- Splash cover under a polisher arm. Datum: front left corner of mounting face, seen from below; mm.
- Arm: 300 wide, 180 deep; left side leans in 13°, right is square for 94, then leans in 33°. M6 screws at (13.5, 8), (55, 164), (241, 160.5), (294, 87).
- Housing, 72 diameter, enters squarely from the front to (150, 62); 2 clear. Its 120 square shield needs the first 9 below the arm.
- Front edge butts a second, draining cover.
- Sensor holder: tongue 7.8 thick, 32 long, enters the left side squarely, 18.5 to 40.5 along it, within the mounting face; 6 root radius in front. M3 screws 7 and 25 in, 24.5 along, entering 5.5. Body, to 18.7 high, butts the side; its lead, 3 diameter, runs in a groove along the tongue, within its 7.8, into the cover.
- Shield plate over holder: M3 screws 19 in, 21 and 36 along, entering 5.
- 200 N hand push; slurry, pH 11.
- At most 0.65 kg; 200 a year.

A solid plate of this outline weighs about 2 kg, so I mill a tray from 6061-T6: 3 mm floor, 6 mm wall, and inside it metal up to the arm only round the screws. At 200 a year no die pays.

The left front corner stays a solid block, 46 x 70 mm, because both neighbours screw into it. It sets the height: an 8 mm slot, 9 mm of blind drilling and 2 mm of cover make 19 mm, which also lifts the shield plate 0.3 mm clear of the holder. The slot is 22.4 mm wide, to leave room for the coats.

The cutout is 78 mm wide, 3 mm clear of the housing all round. A lip along it stops 10 mm below the arm, under the shield, and holds water back. The front is open to drain. Pocket corners of 10 mm radius suit a large cutter. Anodising with PTFE over it faces the slurry.

CAD program (CadQuery, mm):

```python
"""Cover, drawn upside down: the mounting face lies at Z = 0 and Z points down from the arm."""

from math import radians, sqrt, tan
import cadquery as cq

LENGTH, DEPTH, HEIGHT = 300, 180, 19
SIDE_ANGLE, SHOULDER_ANGLE, SHOULDER_Y, CORNER_R = 13, 33, 94, 20
FLOOR, WALL, BLOCK_W = 3, 6, 46
RIM_R = 2
SEAT_L, RUNOUT_R = 45, 6  # end of the rounded rim, beside the holder
CUTOUT_X, CUTOUT_Y, CUTOUT_R = LENGTH / 2, 62, 39
STEP_W, STEP_H, LIP_W, LIP_H = 1, 2.5, 3, 9
MOUNT_D = 7  # ISO 273 coarse, for the host's ISO 4762 M6 screws
MOUNTS = [(13.5, 8), (55, 164), (241, 160.5), (294, 87)]
BLOCK_L, BOSS_R, POCKET_R = 70, 8, 10  # the pocket behind its open front, with its bosses
HOLDER_Y = 24.5
HOLDER_L = 34
HOLDER_W = 32
ROOT_R = 6
TIP_R = 1
TONGUE_L, TONGUE_W, SLOT_H = 32, 22, 8
PLAY = 0.2  # room for the coats, at each flank and at the mounting face
BOLT_PITCH = 18
BOLT_XS = [(TONGUE_L - BOLT_PITCH) / 2, (TONGUE_L + BOLT_PITCH) / 2]
TAB_X = 19
TAB_Y = 28.5
SCREW_PITCH = 15
SCREW_YS = [-SCREW_PITCH / 2, SCREW_PITCH / 2]
THREAD_D = 3
CORE_D = 2.5
THREAD_H = 6.5
DRILL_H = 9


def along_side(part):
    """Turn a part from the Y axis to the cover's slanted left side."""
    return part.rotate((0, 0, 0), (0, 0, 1), -SIDE_ANGLE)


def outline(height):
    """The cover's five sides, with the three rear corners rounded."""
    rear_left = DEPTH * tan(radians(SIDE_ANGLE))
    rear_right = LENGTH - (DEPTH - SHOULDER_Y) * tan(radians(SHOULDER_ANGLE))
    return (
        cq.Workplane()
        .polyline([(0, 0), (LENGTH, 0), (LENGTH, SHOULDER_Y), (rear_right, DEPTH), (rear_left, DEPTH)])
        .close()
        .extrude(height)
        .edges("|Z")
        .edges("not <Y")
        .fillet(CORNER_R)
    )


def cutout(height, grow=0):
    """The way for the polishing head's shaft housing, open to the front."""
    r = CUTOUT_R + grow
    return (
        cq.Workplane()
        .moveTo(CUTOUT_X - r, 0)
        .lineTo(CUTOUT_X - r, CUTOUT_Y)
        .threePointArc((CUTOUT_X, CUTOUT_Y + r), (CUTOUT_X + r, CUTOUT_Y))
        .lineTo(CUTOUT_X + r, 0)
        .close()
        .extrude(height)
    )


def pocket(height):
    """The inside of the tray: between block and wall, round the bosses, open to the front."""
    _, left, right, shoulder = MOUNTS
    upright = (True, True, False)
    front = cq.Workplane().box(LENGTH - WALL, 4 * POCKET_R, height, centered=(False, True, False))
    block = cq.Workplane().box(2 * BLOCK_W, 2 * BLOCK_L, height, centered=upright).edges("|Z").fillet(BOSS_R)
    shift = BLOCK_W / 2 - BOSS_R
    bosses = (
        cq.Workplane()
        .pushPoints([(left[0] - shift, left[1] + shift), (right[0] + shift, right[1] + shift)])
        .box(BLOCK_W, BLOCK_W, height, centered=upright)
        .edges("|Z")
        .fillet(BOSS_R)
    )
    shoulder_boss = cq.Workplane().pushPoints([shoulder]).circle(BOSS_R).extrude(height)
    plan = (
        outline(height)
        .faces(">Z")
        .wires()
        .toPending()
        .offset2D(-WALL)
        .extrude(-height, combine=False)
        .union(front)
        .cut(block)
        .cut(bosses)
        .cut(shoulder_boss)
    )
    return (
        plan.faces(">Z")
        .wires()
        .toPending()
        .offset2D(-POCKET_R)
        .offset2D(POCKET_R)
        .extrude(-height, combine=False)
    )


def holder_outline(height, grow=0, reach=TONGUE_L):
    """The holder's body, square at the root, and the tongue that continues its rear side."""
    half, flank = HOLDER_W / 2 + grow, HOLDER_W / 2 - TONGUE_W - grow
    return (
        cq.Workplane()
        .polyline([(-HOLDER_L, -half), (0, -half), (0, flank), (reach, flank), (reach, half), (-HOLDER_L, half)])
        .close()
        .extrude(height)
        .edges("|Z")
        .edges(cq.selectors.NearestToPointSelector((0, flank, height / 2)))
        .fillet(ROOT_R)
        .edges("|Z and (<X or >X)")
        .fillet(TIP_R)
    )


cover = (
    outline(HEIGHT)
    .cut(cutout(HEIGHT))
    .cut(cutout(STEP_H, STEP_W).translate((0, 0, HEIGHT - STEP_H)))
)
# The rim is rounded, except along the front, which butts against the mating cover
cover = cover.faces(">Z").edges("not <Y").fillet(RIM_R)

# Square seat for the holder, into which the rounding runs out
seat = along_side(
    cq.Workplane(origin=(0, 0, HEIGHT - RIM_R)).box(RIM_R, SEAT_L, RIM_R, centered=False)
)
before_front = cq.Workplane(origin=(0, -DEPTH, 0)).box(LENGTH, DEPTH, HEIGHT, centered=False)
runout = along_side(
    cq.Workplane("XZ", origin=(-RUNOUT_R, SEAT_L, HEIGHT - RIM_R))
    .lineTo(RUNOUT_R, 0)
    .threePointArc(
        (RUNOUT_R + RIM_R - RIM_R / sqrt(2), RIM_R / sqrt(2)),
        (RUNOUT_R + RIM_R, RIM_R),
    )
    .lineTo(0, RIM_R)
    .close()
    .revolve(90, (0, 0), (0, -1))
)
cover = cover.union(seat).cut(before_front).cut(runout)

# Pocket, leaving a low lip round the cutout
cover = cover.cut(pocket(HEIGHT - LIP_H))
cover = cover.cut(pocket(HEIGHT - FLOOR).cut(cutout(HEIGHT - FLOOR, LIP_W)))

# Slot for the holder's tongue, through the corner block into the pocket
cover = cover.cut(along_side(holder_outline(SLOT_H, PLAY, BLOCK_W).translate((0, HOLDER_Y, 0))))

cover = cover.cut(cq.Workplane().pushPoints(MOUNTS).circle(MOUNT_D / 2).extrude(HEIGHT))
for diameter, depth in [(THREAD_D, THREAD_H), (CORE_D, DRILL_H)]:
    screws = (
        cq.Workplane(origin=(TAB_X, TAB_Y, HEIGHT))
        .pushPoints([(0, y) for y in SCREW_YS])
        .circle(diameter / 2)
        .extrude(-depth)
    )
    bolts = (
        cq.Workplane(origin=(0, HOLDER_Y, SLOT_H))
        .pushPoints([(x, 0) for x in BOLT_XS])
        .circle(diameter / 2)
        .extrude(depth)
    )
    cover = cover.cut(along_side(screws)).cut(along_side(bolts))

result = cover
```
